Hydraulic cylinders tilt a forklift's mast, and this pin joins a cylinder's eye to its bracket. The eye is 30 mm wide with a 20.05 mm bore, and sits between two lugs, each 15 mm thick with a 20.3 mm hole, whose inner faces are 32 mm apart. At the valve's relief pressure the cylinder pushes with 38 kN; the pin must come out towards one side for service, and 600 are needed a year.

The eye loads the middle of the pin and the lugs hold its ends, so bending decides. The moment is 38 kN × 8 mm = 304 N·m, which makes about 390 MPa in a 20 mm pin. S355 would yield, so the pin is turned from quenched and tempered 42CrMo4.

The shank is Ø19.98 and 62 mm long, flush with the far lug: 32 mm between the lugs and 15 mm in each. A head, Ø28 × 6 mm, stops it on one side. The other end has an M8 thread, 20 mm deep, for a screw and a large washer. With these two removed, the pin is driven out towards its head. The drilled hole ends before the middle, where bending is greatest. A 1 mm chamfer leads the pin through the three bores.

The model, in FreeCAD:

```python
"""Tilt pin."""

import FreeCAD as App
import Part
from FreeCAD import Vector

LUG_T = 15
TILT_PIN = 20
TILT_EYE = 30
TILT_SPAN = TILT_EYE / 2 + 1
PIN_THREAD = 20
PITCH = {3: 0.5, 4: 0.7, 5: 0.8, 6: 1, 8: 1.25, 10: 1.5, 12: 1.75, 14: 1.5, 16: 2, 20: 2.5}


def tapped(at, size, depth):
    """Blind thread, with the tap drill's run-out and point."""
    core, deep = round(size - PITCH[size], 1) / 2, depth + 3 * PITCH[size]
    thread = Part.makeCylinder(size / 2, depth, at)
    run_out = Part.makeCylinder(core, deep - depth, at + Vector(0, 0, depth))
    point = Part.makeCone(core, 0, 0.6 * core, at + Vector(0, 0, deep))
    return thread.multiFuse([run_out, point])


d = TILT_PIN
length = 2 * (TILT_SPAN + LUG_T)

r = d / 2 - 0.01
lead = Part.makeCone(r - 1, r, 1, Vector(0, 0, -length))
shank = Part.makeCylinder(r, length - 1, Vector(0, 0, 1 - length))
head = Part.makeCylinder(r + 4, 5)
crown = Part.makeCone(r + 4, r + 3, 1, Vector(0, 0, 5))

pin = shank.multiFuse([lead, head, crown]).removeSplitter()
pin = pin.cut(tapped(Vector(0, 0, -length), 8, PIN_THREAD))

result = pin
Part.show(result)
```
